Two folding blades have to be joined to a drone motor, six times per aircraft, 600 a year. The datum is the motor's top face on the rotor axis.

The motor has a 10 mm pilot and four M3 threads on a 23 mm circle. Each blade has an eye 26 mm across and 6 thick, with an 8.2 mm bore, 29 mm from the axis. Under the eye go a PTFE ring, 13 x 24 x 1.5, and an O-ring inside it for friction. Above it goes a PTFE washer 0.5 thick. The eye needs 0.05 mm of play. A separate plate closes the stack from above, held by the motor's screws and an M4 screw at each pivot.

At 3,480 rpm each blade pulls outward with about 1 kN. Blades fold by hand, about 90° either way, and should stop there. The part works outdoors.

The pull of 1 kN on each pivot sets the design. I mill the hub from one piece of 6061, so that the pivot posts grow out of the base and have no joint to loosen. It is anodised against weather.

The base is a rounded bar, 84 x 26 x 4 mm. The posts are 8 mm across with an M4 thread inside. Taken as a cantilever with no help from the plate, a post has 1,000 N at 4.55 mm above the base, which gives about 97 MPa.

Posts and middle block share one height of 12.05 mm. That is the base plus washers, eye and 0.05 mm of play, so the plate can be screwed down hard and the blades still turn.

The block is 31 mm long. It clears the round eyes by 0.5 mm, and stops the blades' necks when they fold. It also takes the pilot hole and four 3.4 mm screw holes.

The part in build123d (millimetres):

```python
"""Propeller hub. A blade's eye lies between two PTFE faces, which take its thrust and its flap moment. An O-ring under it, outside that path, gives the friction for folding."""

import math
from build123d import *

def sin(degrees):
    return math.sin(math.radians(degrees))


def cos(degrees):
    return math.cos(math.radians(degrees))


def polar(radius, degrees):
    return radius * cos(degrees), radius * sin(degrees)


M3_CLEAR = 3.4
PROP_PCD = 23
PILOT_D = 10
PIVOT_AT = 29
PIVOT_D = 8
EYE_D = 26
EYE_T = 6
WASHER_T = 0.5
SEAT_RING_T = 1.5
EYE_PLAY = 0.05
PROP_HUB_T = 4
PROP_BLOCK_L = 31
BLADE_Z = PROP_HUB_T + SEAT_RING_T + EYE_PLAY + EYE_T / 2
PROP_HUB_L, PROP_HUB_H = 2 * PIVOT_AT + EYE_D, BLADE_Z + EYE_T / 2 + WASHER_T
STANDING = (Align.CENTER, Align.CENTER, Align.MIN)
PROP_HOLES = [polar(PROP_PCD / 2, 45 + 90 * k) for k in range(4)]

with BuildPart() as hub:
    with BuildSketch():
        SlotOverall(PROP_HUB_L, EYE_D)
    extrude(amount=PROP_HUB_T)
    Box(PROP_BLOCK_L, EYE_D, PROP_HUB_H, align=STANDING)
    with GridLocations(2 * PIVOT_AT, 0, 2, 1):
        Cylinder(PIVOT_D / 2, PROP_HUB_H, align=STANDING)
        Hole(4 / 2)
    Hole(PILOT_D / 2)
    with Locations(PROP_HOLES):
        Hole(M3_CLEAR / 2)

result = hub.part
```
